- Two of these, one on each side of a robot arm's shoulder, take the crane's slings.
- Each sits on a flat upright lug about 52 mm wide, held by two M10 bolts side by side, 24 mm apart and centred on the lug.
- The lug ends 16 mm above the bolts. From 22 mm below them, the casting stands 5 mm proud of its face.
- 27 mm inward of the plate, a coil spring 56 mm thick rises from the shoulder and leans toward the arm's front. Hook and sling pass to the rear of it.
- Hook or shackle: up to 20 mm thick.
- Load: arm and stand weigh 327 kg; doubled for jerks, 3.2 kN an eye, with slings up to 15° off vertical toward the other eye.
- 2,000 a year, outdoors in transit.

A flat plate bolted to the lug does the whole job, so I laser-cut it from 8 mm S355 and tumble off the burrs. The edges can still cut a loaded sling, so slings are hung by a hook or shackle and never threaded through the window.

The eye leans to the rear, away from the spring. The opening is a slanted window 31 mm high and 27 to 36 mm wide, with 5 mm corners, which passes a 20 mm hook. The bar above it is 11 mm deep. Taken as a simple beam over 36 mm, 3.2 kN bends it to about 180 MPa, half of yield. The sides are about 12 mm wide.

Slanted slings pull inward with 3.2 × tan 15° = 0.86 kN at the top of the window, 31 mm above its lower edge. On the two sides together that gives some 105 MPa.

The lower edge stops 14 mm under the bolts, short of the raised casting, so the plate lies flat. The bolt holes are 11 mm.

The model, in build123d:

```python
"""Lifting eye. y points up and x to the arm's front; the bolts are at y = 158, and the lug's middle is at x = -8."""

import math
from build123d import *

DRAFT = 2
CLEAR = {3: 3.4, 4: 4.5, 5: 5.5, 6: 6.6, 8: 9, 10: 11, 12: 13.5, 16: 18}


def polar(radius, angle, centre=(0, 0)):
    return centre[0] + radius * math.cos(math.radians(angle)), centre[1] + radius * math.sin(math.radians(angle))


EYE_SCREWS = [(-20, 158), (4, 158)]


def outline(circles, inset=0):
    """The taut line round circles (x, y, r), which are given anticlockwise."""
    circles = [(x, y, r - inset) for x, y, r in circles]
    if len(circles) == 1:
        return Wire.make_circle(circles[0][2], Plane(origin=(*circles[0][:2], 0)))
    pairs = list(zip(circles, circles[1:] + circles[:1]))
    normals = [math.degrees(math.atan2(b[1] - a[1], b[0] - a[0]) - math.acos((a[2] - b[2]) / math.dist(a[:2], b[:2]))) for a, b in pairs]
    edges = []
    for (a, b), before, after in zip(pairs, normals[-1:] + normals, normals):
        middle = before + (after - before) % 360 / 2
        edges.append(Edge.make_three_point_arc(*(polar(a[2], angle, a) for angle in (before, middle, after))))
        edges.append(Edge.make_line(polar(a[2], after, a), polar(b[2], after, b)))
    return Wire(edges)


def block(circles, start, end, edge=0, inset=0, draft=DRAFT, on=Plane.XY):
    """A cast body that narrows by its draft from start to end, where its edge is rounded."""
    lean = abs(end - start) * math.tan(math.radians(draft))
    if len(circles) == 1 and draft:
        x, y, r = circles[0]
        body = Solid.make_cone(r - inset, r - inset - lean, abs(end - start), Plane(origin=(x, y, start), z_dir=(0, 0, end - start)))
    elif draft:
        body = Solid.make_loft([Pos(0, 0, start) * outline(circles, inset), Pos(0, 0, end) * outline(circles, inset + lean)], ruled=True)
    else:
        body = Solid.extrude(Face(Pos(0, 0, start) * outline(circles, inset)), (0, 0, end - start))
    if edge:
        body = body.fillet(edge, body.faces().sort_by(Axis.Z)[-1 if end > start else 0].edges())
    return on.location * body


def bosses(points, radius, start, end, edge=0, **words):
    return [block([(x, y, radius)], start, end, edge, **words) for x, y in points]


def holes(points, d, start, end, on=Plane.XY):
    add(bosses(points, d / 2, start, end, draft=0, on=on), mode=Mode.SUBTRACT)


EYE_T = 8

with BuildPart() as eye:
    with BuildSketch() as plate:
        Polygon((-34, 144), (18, 144), (18, 182), (6, 226), (-58, 226), (-34, 180), align=None)
        Polygon((-22, 184), (5, 184), (-3, 215), (-39, 215), align=None, mode=Mode.SUBTRACT)
        fillet(plate.vertices(), 5)
    extrude(amount=EYE_T)
    holes(EYE_SCREWS, CLEAR[10], 0, EYE_T)

result = eye.part
```
